Each side of a spraying drone's moulded body is an open-topped rail, 43 mm wide and 50 mm deep inside, and this part closes it to a box so that the body resists twisting. One rotor at full thrust, 150 N at 1.0 m from the centre line, twists the body with 150 N m, shared by two rails. From the middle of the rail, twelve bosses stand 13.5 mm to each side and 27, 82 and 138 mm each way along it, for 3.9 mm thread-forming screws, and a post 16 mm across rises on the centre line at 96 mm; the place is damp, and 4,000 are needed a year.

Closing the rail only helps if the plate carries shear from one wall to the other. With 75 N m in each box, the shear flow is 75,000 / (2 x 43 x 50) = 17 N/mm. That is 9 MPa in 2 mm sheet, and about 960 N on each screw at a 55 mm pitch.

The holes are therefore 4.1 mm, only 0.1 mm clear of the screw on each side, so that the plate can slip only a little before the screws bear and share the load.

Such holes would not suit bosses with moulded pilots. A body of glass-filled nylon can be out by some 0.2% of its length, which is 0.28 mm at the last screws, 138 mm from the middle, and nearly 0.2 mm more than the holes allow. Wider holes would let the plate slip, so the body's designer is asked to mould the twelve bosses of each rail without pilots. At assembly they are spotted through the plate with a 4.1 mm drill, and then drilled 3.3 mm across and 16 mm deep.

The plate is 41 mm wide, which leaves 1 mm to each wall, and 304 mm long, which puts its ends 14 mm beyond the centres of the last screws. An 18 mm hole lets the post through.

It is flat and symmetrical about its long axis, so one plate fits both rails. Laser cutting needs no tool for it, and paint protects the 5052 sheet.

CAD program (FreeCAD, mm):

```python
"""Rail plate."""

import FreeCAD as App
import Part
from FreeCAD import Vector

RAIL_POST = (150, 96)
RAIL_PLATE = (41, 304)
RAIL_PLATE_T = 2
RAIL_CORNER = 3
RAIL_HOLE = 4.1  # the body's bosses are spotted through these holes, then drilled
POST_WAY = 18
RAIL_ROWS = (-138, -82, -27, 27, 82, 138)
RAIL_HOLES = [(x, y) for x in (-13.5, 13.5) for y in RAIL_ROWS]

width, depth = RAIL_PLATE
plate = Part.makeBox(width, depth, RAIL_PLATE_T, Vector(-width / 2, -depth / 2, 0))
corners = [e for e in plate.Edges if e.BoundBox.ZLength > RAIL_PLATE_T / 2]
plate = plate.makeFillet(RAIL_CORNER, corners)

holes = [Part.makeCylinder(RAIL_HOLE / 2, RAIL_PLATE_T, Vector(x, y, 0)) for x, y in RAIL_HOLES]
holes.append(Part.makeCylinder(POST_WAY / 2, RAIL_PLATE_T, Vector(0, RAIL_POST[1], 0)))

result = plate.cut(holes)
Part.show(result)
```
